The last gear of a rover's gearbox turns the shaft that drives the wheel chains.

- It meshes with a 17-tooth spur pinion, module 2.5, 20° pressure angle, 24 mm wide, at 80 mm between centres.
- The shaft's seat is 30.04 mm in diameter and 23 mm long, from a shoulder, with an 8 × 7 × 20 parallel key (DIN 6885).
- Torque: 225 N m continuous, 357 N m peak, in both directions.
- The case leaves 65 mm from the shaft's axis.
- It runs in semi-fluid grease. Mass counts. Eight a year.

An 80 mm centre distance at module 2.5 makes 64 teeth in all, so this wheel has 47. Its tip radius is 61.25 mm, inside the 65 allowed.

At peak torque the teeth carry 357/0.05875 = 6.1 kN. On a 22 mm face that is roughly 280 MPa at the root, fit for case-hardened 16MnCr5. The pinion overlaps it by 1 mm at each end.

The bore is 30 mm, so the seat presses in with 0.04 mm. Counting only the ring inside the lightening holes, that grip carries about 310 N m, and the key takes the rest of the peak.

Six 22 mm holes on a 70 mm circle save 0.39 kg and leave more than 9 mm under the teeth. The keyway lies between two of them. The gear is turned, hobbed, hardened, and ground where it fits.

CAD program (FreeCAD, mm):

```python
"""Final wheel."""

import math
import FreeCAD as App
import Part
from FreeCAD import Vector

FINAL = (2.5, 17, 47)  # module, driving teeth, driven teeth
BACKLASH = 0.1
FINAL_W = 22
OUTPUT_KEY = (8, 7, 20, 30, 29.5)
Z = Vector(0, 0, 1)


def ring(diameter, count, start=0):
    return [Vector(diameter / 2 * math.cos(a), diameter / 2 * math.sin(a), 0) for a in (math.radians(start + 360 * k / count) for k in range(count))]


def tooth_gaps(module, count, width):
    """The gaps of a 20 degree involute spur gear with a tooth on +x."""
    pitch = module * count / 2
    base, tip, root = pitch * math.cos(math.radians(20)), pitch + 1.05 * module, pitch - 1.25 * module

    def involute(r):
        a = math.acos(base / r)
        return math.tan(a) - a

    def at(r, side):
        half = (math.pi * module / 2 + BACKLASH) / (2 * pitch) - involute(pitch) + involute(r)
        return Vector(r * math.cos(half), side * r * math.sin(half), 0)

    middle = 0.6 * root + 0.4 * tip
    arcs = [
        Part.Arc(at(root, -1), at(middle, -1), at(tip, -1)),
        Part.Arc(at(tip, -1), Vector(tip, 0, 0), at(tip, 1)),
        Part.Arc(at(tip, 1), at(middle, 1), at(root, 1)),
        Part.Arc(at(root, 1), Vector(root, 0, 0), at(root, -1)),
    ]
    gap = Part.Face(Part.Wire([arc.toShape() for arc in arcs])).extrude(Z * width)
    return [gap.rotated(Vector(), Z, (180 + 360 * k) / count) for k in range(count)]


def key_floor(key):
    """From a shaft's axis to the floor of its DIN 6885 keyseat."""
    return key[3] / 2 - 4


def key_roof(key):
    """From the axis to the floor of the hub's keyway."""
    return key_floor(key) + key[1] + 0.3


def gear_blank(module, count, width, bore, edge=0.5):
    """Teeth from z = 0 to width."""
    inner, outer = bore / 2, module * (count + 2) / 2
    profile = [
        (inner, edge), (inner + edge, 0), (outer, 0),
        (outer, width), (inner + edge, width), (inner, width - edge),
    ]
    points = [Vector(r, 0, z) for r, z in profile]
    blank = Part.Face(Part.makePolygon(points + points[:1])).revolve(Vector(), Z, 360)
    return blank.rotated(Vector(), Z, 180 / count)  # the seam falls in a tooth gap and in the keyway


module, count, width, bore, key = FINAL[0], FINAL[2], FINAL_W, 30, OUTPUT_KEY
web_holes = [Part.makeCylinder(22 / 2, width, p) for p in ring(70, 6, 30)]
keyway = Part.makeBox(key_roof(key), key[0], width + 2, Vector(0, -key[0] / 2, -1))

part = gear_blank(module, count, width, bore)
part = part.cut(tooth_gaps(module, count, width))
part = part.cut(web_holes)
result = part.cut(keyway)
Part.show(result)
```
